Main plate of a small robot's base. Origin at its centre, first leg on +x, mm.
- Three legs below, 200 N each: 48 spigots, radius 114, every 120°; four M4 each on a 58 circle from 45°.
- M4 posts below: (95,±42), (46,0), turned 60° and 300°; (−142,24). M6 pillars above: radius 138; 41°, 161°, 281°.
- Steering motor below, (−92,20): 22 pilot, four M4 on a 35 circle from 45°. Drive motor, 52 across, passes at (−122,−24); M4 standoffs above: (−130,11), (−88,−32), (−124,−62).
- Idlers above: M6 from below, (−2,±55), 830 N sideways.
- Below: skirt brackets, M4, radius 127, from 30° every 60°; slip ring, three M3 on a 35 circle from 0°, 16 rotor passing.
- Band outside: 313.6 bore; M3 at 0°, 131°, 139°, 240°.
- Cables: 24 grommet, (−46,−4); rim bundles at 60°, 300°, and from 39° every 60°.
- Pulleys turn 1 above. 20 yearly.

Nearly everything in the base bolts to this plate, so it is one piece: 6 mm 6061-T6, laser-cut to 313.4 mm, which leaves 0.1 mm all round inside the band.

The belts need the legs in their true places, so the three 48 mm seats are bored in one set-up after cutting. Pulleys turn 1 mm above the top face, so the steering motor's screws are countersunk there, and the legs' and posts' too.

The idlers pull hardest. Their holes are 6.1 mm, close enough for the M6 screw to bear on the wall: 830 / (6 × 5.5) = 25 MPa, leaving out the lead-in. Six millimetres also gives the M4 threads for brackets and standoffs 1.5 diameters, and leaves 1.5 mm of metal either side of the M3 threads drilled into the rim.

The drive motor drops through a 55 mm hole. Cables climb through notches cut into the rim, 18 mm at two places and 12 mm at six. Two 36 mm holes lie over the bays at 60° and 300°.

The model, in FreeCAD:

```python
"""Middle plate."""

import math
import FreeCAD as App
import Part
from FreeCAD import Vector

SKIRT_PANELS = 6
BAND_SEAM = 135
BAND_ENDS = (BAND_SEAM - 4, BAND_SEAM + 4)
BAND_TABS = (0, *BAND_ENDS, 240)
PLATE_D, PLATE_T = 313.4, 6
POST_W = 12
PILLAR_R = 138
PILLAR_ANGLE = 41
BAYS = (60, 300)  # the batteries stand between the legs, the motors hang in the third bay
BATTERY_R = 52
SIDE_POST = (95, 42)
BRACKET_SCREWS = (144, 127)
MID_WAY, MID_WAY_D = (-46, -4), 24  # the motors' and the slip ring's cables pass the middle plate here
LEG_R, LEG_ANGLES = 114, (0, 120, 240)
LEG_PCD = 58
LEG_D = 48
STEER_MOTOR, DRIVE_MOTOR = (-92, 20), (-122, -24)
STEER_MOTOR_PCD = 35
STEER_IDLERS = [(-2, 52), (-2, -52)]
ECCENTRIC = 3
IDLER_ANGLES, IDLER_HOLE = (90, -90), 6.1  # the steering belt's are locked from below, and the close hole takes the belt's pull
MOTOR_SPACERS = [(-130, 11), (-88, -32), (-124, -62)]
RING_PCD = 35
PITCH = {2: 0.4, 2.5: 0.45, 3: 0.5, 4: 0.7, 5: 0.8, 6: 1, 8: 1.25}
CLEARANCE = {2: 2.4, 2.5: 2.9, 3: 3.4, 4: 4.5, 5: 5.5, 6: 6.6}
LEAD_IN = 0.5
DRILL_POINT = 0.3
UP = Vector(0, 0, 1)


def polar(r, angle):
    return r * math.cos(math.radians(angle)), r * math.sin(math.radians(angle))


def circle_of(pcd, count, first=45, about=(0, 0)):
    return [tuple(c + p for c, p in zip(about, polar(pcd / 2, first + 360 * k / count))) for k in range(count)]


def on_top(points, z):
    return [App.Placement(Vector(x, y, z), App.Rotation()) for x, y in points]


def from_below(points, z):
    return [App.Placement(Vector(x, y, z), App.Rotation(Vector(1, 0, 0), 180)) for x, y in points]


def radial(r, angle, z):
    x, y = polar(r, angle)
    return App.Placement(Vector(x, y, z), App.Rotation(UP, angle) * App.Rotation(Vector(0, 1, 0), 90))


def rod(d, z0, z1, at=((0, 0),)):
    return [Part.makeCylinder(d / 2, z1 - z0, Vector(x, y, z0)) for x, y in at]


def rim_way(d, angle):
    return Part.makeCylinder(d / 2, PLATE_T, Vector(PLATE_D / 2 - 3, 0, 0)).rotated(Vector(0, 0, 0), UP, angle)


def half_section(points):
    """A face in XZ through points (diameter, z)."""
    corners = [Vector(d / 2, 0, z) for d, z in points]
    return Part.Face(Part.makePolygon(corners + corners[:1]))


def sink(places, rows):
    """Round holes through rows (diameter, depth)."""
    rows = [(0, rows[0][1]), *rows] + [(0, rows[-1][1])] * bool(rows[-1][0])
    cutter = half_section([(d, -depth) for d, depth in rows]).revolve(Vector(0, 0, 0), UP, 360)
    return [cutter.transformed(place.toMatrix()) for place in places]


def seat(places, d, depth):
    return sink(places, [(d + 2 * LEAD_IN, 0), (d, LEAD_IN), (d, depth)])


def tapped(places, d, depth):
    core, floor = d - PITCH[d], depth + 2 * PITCH[d]
    # starts 1 mm outside the round rim
    return sink(places, [(d, -1), (d, depth), (core, depth), (core, floor), (0, floor + DRILL_POINT * core)])


def countersunk(places, d, depth):
    """For ISO 10642 heads."""
    return sink(places, [(2.24 * d, 0), (CLEARANCE[d], (2.24 * d - CLEARANCE[d]) / 2), (CLEARANCE[d], depth)])


LEG_POINTS = [polar(LEG_R, a) for a in LEG_ANGLES]
LEG_SCREW_POINTS = [p for leg in LEG_POINTS for p in circle_of(LEG_PCD, 4, about=leg)]
BRACKET_ANGLES = [360 * (k + 0.5) / SKIRT_PANELS for k in range(SKIRT_PANELS)]
BRACKET_HIGH = [polar(BRACKET_SCREWS[1], a) for a in BRACKET_ANGLES]
POSTS = [App.Rotation(UP, a).multVec(Vector(x, y, 0)) for a in BAYS for x, y in (SIDE_POST, (SIDE_POST[0], -SIDE_POST[1]), (BATTERY_R - POST_W / 2, 0))]
POST_POINTS = [(p.x, p.y) for p in POSTS] + [(-142, 24)]
PILLAR_POINTS = circle_of(2 * PILLAR_R, 3, PILLAR_ANGLE)
IDLER_SCREWS = [circle_of(2 * ECCENTRIC, 1, angle, idler)[0] for idler, angle in zip(STEER_IDLERS, IDLER_ANGLES)]
STEER_MOTOR_POINTS = circle_of(STEER_MOTOR_PCD, 4, about=STEER_MOTOR)
RIM_WAY_ANGLE = 9

# the rim's seam lies in a rim way, so that it is cut away
plate = Part.makeCylinder(PLATE_D / 2, PLATE_T).rotated(Vector(0, 0, 0), UP, BAYS[0])

holes = seat(from_below(LEG_POINTS, 0), LEG_D, PLATE_T)
holes += rod(20, 0, PLATE_T)
holes += rod(22.2, 0, PLATE_T, [STEER_MOTOR])
holes += rod(55, 0, PLATE_T, [DRIVE_MOTOR])
holes += rod(MID_WAY_D, 0, PLATE_T, [MID_WAY])
holes += rod(36, 0, PLATE_T, [polar(98, a) for a in BAYS])
holes += [rim_way(18, a) for a in BAYS]
holes += [rim_way(12, a + RIM_WAY_ANGLE) for a in BRACKET_ANGLES]
holes += seat(from_below(IDLER_SCREWS, 0), IDLER_HOLE, PLATE_T)
holes += countersunk(on_top(LEG_SCREW_POINTS + POST_POINTS + STEER_MOTOR_POINTS, PLATE_T), 4, PLATE_T)
holes += rod(CLEARANCE[6], 0, PLATE_T, PILLAR_POINTS)
holes += rod(4, 0, PLATE_T, BRACKET_HIGH + MOTOR_SPACERS)
holes += rod(3, 0, PLATE_T, circle_of(RING_PCD, 3, 0))
holes += tapped([radial(PLATE_D / 2, a, PLATE_T / 2) for a in BAND_TABS], 3, 8)

result = plate.cut(holes)
Part.show(result)
```
